All distances run from the shuttle's middle towards the front.
- Front half of a driven wheel axle in a pallet shuttle; it turns one wheel and, through a sleeve, the rear half axle.
- Bearings of 25 mm bore at 471 to 486 and 506 to 529, with pressed inner rings, held endways from both sides.
- Wheel hub, 25 bore, at 533 to 555. A cap on the hub's face is held by a screw into the axle.
- Drive gear hub, 25 bore, at 272 to 315, beside a 25 mm bearing at 260 to 272.
- Sleeve 70 long, 25 bore, centred at -195; the rear half starts at -196.
- Hubs and sleeve take 8 x 7 keys.
- Peak torque 140 N m, reversing. Wheel load 4.5 kN at 530.5.
- 600 a year; half of them run without the gear.

Every bore is 25 mm, so I make the axle a plain 25 mm bar without shoulders, 749 mm long from -194 to 555. Parts can then go on from either end, and circlips at 469.7 and 529 hold the bearings.

The wheel load acts 13 mm outside the outer bearing's centre: 4.5 kN x 13 mm = 59 N m, or 38 MPa. If one wheel takes all 140 N m, shear in the 23.9 mm circlip grooves is 52 MPa. Both reverse, so I choose quenched and tempered 42CrMo4, turned and ground.

Only the stretch from 471 to 529 is ground to 25.01 mm, for the pressed rings. Keyways 32, 40 and 20 mm long serve sleeve, gear and wheel. The outer end has an M8 thread 22 mm deep. All 600 get the gear's keyway, so there is one part to stock.

The model, in CadQuery:

```python
"""Front axle."""

import math
import cadquery as cq

PITCH = {3: 0.5, 4: 0.7, 5: 0.8, 6: 1, 8: 1.25, 12: 1.75}  # ISO metric coarse
DRILL_POINT = 140
EDGE = 0.5  # lead-in chamfer
SHAFT = 25  # h6, in H7 hubs
SHAFT_SEAT = SHAFT + 0.01
KEY_W = 8
KEY_DEEP = 4
KEY_SHORT = 20
KEY_MID = 32
KEY_WIDE = 40
GROOVE_D = 23.9
GROOVE_W = 1.3
BEARING_W = 15
ROLLER_W = 23  # sealed spherical roller bearing 25 x 52
PLATE = 10
END_Y = 465
SEAT_DEEP = 1
AISLE_Y = 503
AISLE_HUB = 52
CARTRIDGE_FACE = 3
CARTRIDGE_Y = END_Y + PLATE - SEAT_DEEP - CARTRIDGE_FACE
CARTRIDGE_SPACER = 20
AXLE_SPLIT = 195
AXLE_GEAR_L = 43
MOTOR_PLATE_Y = -257
MOTOR_PLATE_T = 15
MOTOR_PLATE_FACE = MOTOR_PLATE_Y - MOTOR_PLATE_T
END_TAP_DEEP = 22
COUPLING_KEY = 19
SHAFT_GAP = 1


def tap_drill(d, deep):
    """Diameter and depth of the hole under a blind thread."""
    return round(d - PITCH[d], 2), deep + 3 * PITCH[d]


def tapped(d, deep, z):
    """The cutter of a blind thread, into -z from height z on the axis."""
    core, drilled = tap_drill(d, deep)
    point = core / 2 / math.tan(math.radians(DRILL_POINT / 2))
    return (
        cq.Workplane("XZ", origin=(0, 0, z))
        .polyline([
            (0, -drilled - point),
            (core / 2, -drilled),
            (core / 2, -deep),
            (d / 2, -deep),
            (d / 2, 0),
            (0, 0),
        ])
        .close()
        .revolve(360, (0, 0), (0, 1))
    )


CARTRIDGE_SEAT = BEARING_W + CARTRIDGE_SPACER + ROLLER_W
AXLE_START = -AXLE_SPLIT + SHAFT_GAP
AXLE_END, WHEEL_KEY, AXLE_GEAR_KEY = AISLE_Y + AISLE_HUB, AISLE_Y + AISLE_HUB - 12, AXLE_GEAR_L / 2 - MOTOR_PLATE_FACE
AXLE_GROOVES = (CARTRIDGE_Y - GROOVE_W, CARTRIDGE_Y + CARTRIDGE_SEAT)
FRONT_AXLE_KEYS = [(-AXLE_SPLIT + COUPLING_KEY, KEY_MID), (AXLE_GEAR_KEY, KEY_WIDE), (WHEEL_KEY, KEY_SHORT)]

part = (
    cq.Workplane("XY", origin=(0, 0, AXLE_START))
    .circle(SHAFT / 2)
    .extrude(AXLE_END - AXLE_START)
    .faces("<Z or >Z")
    .edges()
    .chamfer(EDGE)
)

seat = cq.Workplane("XY", origin=(0, 0, CARTRIDGE_Y)).circle(SHAFT_SEAT / 2).extrude(CARTRIDGE_SEAT)
part = part.union(seat)

for z in AXLE_GROOVES:
    groove = (
        cq.Workplane("XY", origin=(0, 0, z))
        .circle((SHAFT + 1) / 2)
        .circle(GROOVE_D / 2)
        .extrude(GROOVE_W)
    )
    part = part.cut(groove)

# Closed keyways (middle, length) on the +x side of the shaft
for middle, length in FRONT_AXLE_KEYS:
    keyway = (
        cq.Workplane("YZ", origin=(SHAFT / 2 - KEY_DEEP, 0, middle))
        .slot2D(length, KEY_W, 90)
        .extrude(KEY_DEEP)
    )
    part = part.cut(keyway)

result = part.cut(tapped(8, END_TAP_DEEP, AXLE_END))
```
